- Guides a captive M3 thumbscrew in a sheet steel door and stops its knob from coming off.
- Datum: the door's front face is z = 0, z positive toward the user. The door is 1.21 mm thick, with a 6.4 mm hole countersunk at the back to 7.2 mm.
- The screw and knob must shift 0.4 mm any way to find their nut.
- Tight, the screw's collar stops at z = 5.8. A spring of 5.2 mm outside diameter, 5.0 mm long when tight, sits under the collar.
- The knob surrounds the part: bore 10 mm, with an inward lip of 8.4 mm opening from z = 0.7 to 1.5. The lip must be caught after 3.5 mm of outward travel.
- Tightened by hand to 0.3 N m.
- 200 a year, in room air.

The ferrule is fixed by flaring its end into the door, so it needs a steel that takes cold forming: C10C, turned in one chucking and nickel plated.

The sideways shift of 0.4 mm sets the diameters. The screw's eye is 3.8 mm, the body 7.6 mm inside the knob's 8.4 mm lip, and the rim 9.2 mm inside its 10 mm bore. The rim's underside is at z = 5.0, which catches the lip after 3.5 mm.

A 5.6 mm bore houses the spring on a floor 0.8 mm above the door's face. The 6.4 mm seat passes through the door, and its end is spread to 7.2 mm in the countersink, flush at the back.

Tightening gives about 0.3 / (0.2 x 0.003) = 500 N. The shoulder bears on 13 mm² of door, or 38 MPa.

The model, in FreeCAD:

```python
"""Ferrule."""

import FreeCAD as App
import Part
from FreeCAD import Vector

T = 1.21
M3 = 3
FERRULE_SEAT, FERRULE_D, FERRULE_RIM, FERRULE_H, FERRULE_BORE, LIP = 6.4, 7.6, 9.2, 5.8, 5.6, 0.8
FLARE, FLARE_DENT = 0.4, 0.5
FLOAT = 0.4  # the screw shifts so far either way to find its nut
SEAT_BORE = M3 + 2 * FLOAT
flare = FLARE
dent = FLARE_DENT

seat, body, rim, bore, eye = FERRULE_SEAT / 2, FERRULE_D / 2, FERRULE_RIM / 2, FERRULE_BORE / 2, SEAT_BORE / 2
end = [(eye, dent - T), (eye + dent, -T), (seat + flare, -T), (seat, flare - T)] if flare else [(eye, -T), (seat, -T)]
profile = end + [
    (seat, 0),
    (body, 0),
    (body, FERRULE_H - LIP),
    (rim, FERRULE_H - LIP),
    (rim, FERRULE_H),
    (bore, FERRULE_H),
    (bore, LIP),
    (eye, LIP),
]
points = [Vector(x, 0, z) for x, z in profile]
sleeve = Part.Face(Part.makePolygon(points + points[:1])).revolve(Vector(0, 0, 0), Vector(0, 0, 1), 360)

result = sleeve
Part.show(result)
```
